Four solvents enter a chromatograph through its rear panel, and each must be able to reach either of two pumps. This block distributes them on the suction side. We need 300 a year.

The datum is the block's centre on the panel's inner face, with x along the panel, y up and z into the machine. The panel has room for 100 × 45 mm. Supply tubes arrive from outside at x ±10 and ±30, y 0. The block is held through the panel by M4 screws at x ±20, y 0.

Four twin solenoid valves sit on the inner side at the same x positions, each 19.5 × 34 mm. A valve takes solvent at y 0 and returns it at y −7.5 for pump A or y +7.5 for pump B. It has M3 screws at (−7, −14) and (7, 14) from its centre.

Each pump has two inlet tubes, which should leave by the block's ends. All tubes use 1/4-28 flat-bottom fittings. Flow peaks at 7 mL/s, and volatile solvents must not boil.

Suction pressure is low, so chemical resistance and short, open passages matter more than strength. PPS-GF40 withstands common solvents and machines from plate.

The block is 84 × 36 × 25 mm, just long enough for four valves at 20 mm pitch. Each solvent crosses straight through a 2 mm hole to its valve. At 7 mL/s that gives 7,000/3.14 = 2.2 m/s, over the 16.5 mm beyond the fitting's seat.

Two galleries run lengthwise at y ±7.5, halfway through the depth, one for each pump. They are 4 mm in diameter, because every solvent for a pump shares one. Each is drilled from both ends, which halves the drilling depth and gives both inlet tubes a port without plugs. Holes of 2.4 mm join the valves' returns to them.

The galleries leave 4.5 mm of plastic beside the solvent passages. The M4 threads fit between those passages, and the M3 threads lie outside the galleries, so no screw meets liquid.

Suction with dichloromethane at full flow is still to be tested.

The part in build123d (millimetres):

```python
"""Manifold. Four solvents come in from behind; each selector shuts its own off, or opens it to the gallery of pump A or of pump B."""

from itertools import product as combinations
from build123d import *

LEFT = (-1, 0, 0)
RIGHT = (1, 0, 0)
DOWN = (0, 0, -1)
UP = (0, 0, 1)
PITCH = {3: 0.5, 4: 0.7, 5: 0.8, 6: 1, 6.35: 0.907, 10: 1, 16: 1.5}  # 6.35 is 1/4-28 UNF; 10 and 16 are fine threads
PORT = 6.35
PORT_DEPTH = 7
PORT_CORE = 5.45
PORT_SEAT = 8.5
PASSAGE = 2
SHEET = 2
MANIFOLD = (84, 36, 25)
SELECTOR_PITCH = 20
SELECTOR_BORE = 2.4
GALLERY = 7.5
GALLERY_D = 4


def pair(spacing, middle=0):
    return middle - spacing / 2, middle + spacing / 2


def seats(way, x, y, z):
    """Places for screws and fittings whose heads face that way: each combination of the coordinates."""
    rows = [v if isinstance(v, (tuple, list)) else (v,) for v in (x, y, z)]
    return [Location(Plane(point, z_dir=way)) for point in combinations(*rows)]


def within(frames, places):
    return [frame * at for frame in (frames if isinstance(frames, list) else [frames]) for at in places]


def sunk(places, depth):
    return [at * Pos(0, 0, -depth) for at in places]


SELECTOR_X = [k * SELECTOR_PITCH for k in (-1.5, -0.5, 0.5, 1.5)]
SELECTORS, SELECTOR_SCREWS = seats(UP, SELECTOR_X, 0, MANIFOLD[2]), [Pos(side * 7, side * 14, 6) for side in (-1, 1)]
SOLVENT_PORTS = seats(DOWN, SELECTOR_X, 0, 0)
GALLERY_PORTS = [at for way in (LEFT, RIGHT) for at in seats(way, way[0] * MANIFOLD[0] / 2, pair(2 * GALLERY), MANIFOLD[2] / 2)]
MANIFOLD_SCREWS = seats(DOWN, pair(2 * SELECTOR_PITCH), 0, -SHEET)


def block(x, y, z, mode=Mode.ADD):
    with Locations((min(x), min(y), min(z))):
        Box(*(abs(b - a) for a, b in (x, y, z)), align=Align.MIN, mode=mode)


def rod(d, start, end, places=(Location(),), mode=Mode.ADD):
    with Locations(*sunk(places, -min(start, end))):
        Cylinder(d / 2, abs(end - start), align=(Align.CENTER, Align.CENTER, Align.MIN), mode=mode)


def drill(places, d, depth=3 * SHEET):
    rod(d, -depth, 0, places, Mode.SUBTRACT)


def tap(places, d, depth):
    """A blind thread, drilled two pitches deeper."""
    drill(places, d, depth)
    drill(places, round((d - PITCH[d]) * 20) / 20, depth + 2 * PITCH[d])


def tube_port(places, depth=0, passage=PASSAGE):
    drill(places, PORT, PORT_DEPTH)
    drill(places, PORT_CORE, PORT_SEAT)
    if depth:
        drill(places, passage, depth)


length, height, depth = MANIFOLD
with BuildPart() as manifold:
    block(pair(length), pair(height), (0, depth))
    tube_port(SOLVENT_PORTS, depth)
    tube_port(GALLERY_PORTS, length / 2, GALLERY_D)
    drill(seats(UP, SELECTOR_X, pair(2 * GALLERY), depth), SELECTOR_BORE, depth / 2)
    tap(within(SELECTORS, sunk(SELECTOR_SCREWS, 6)), 3, 7)
    tap(sunk(MANIFOLD_SCREWS, SHEET), 4, 9)

result = manifold.part
```
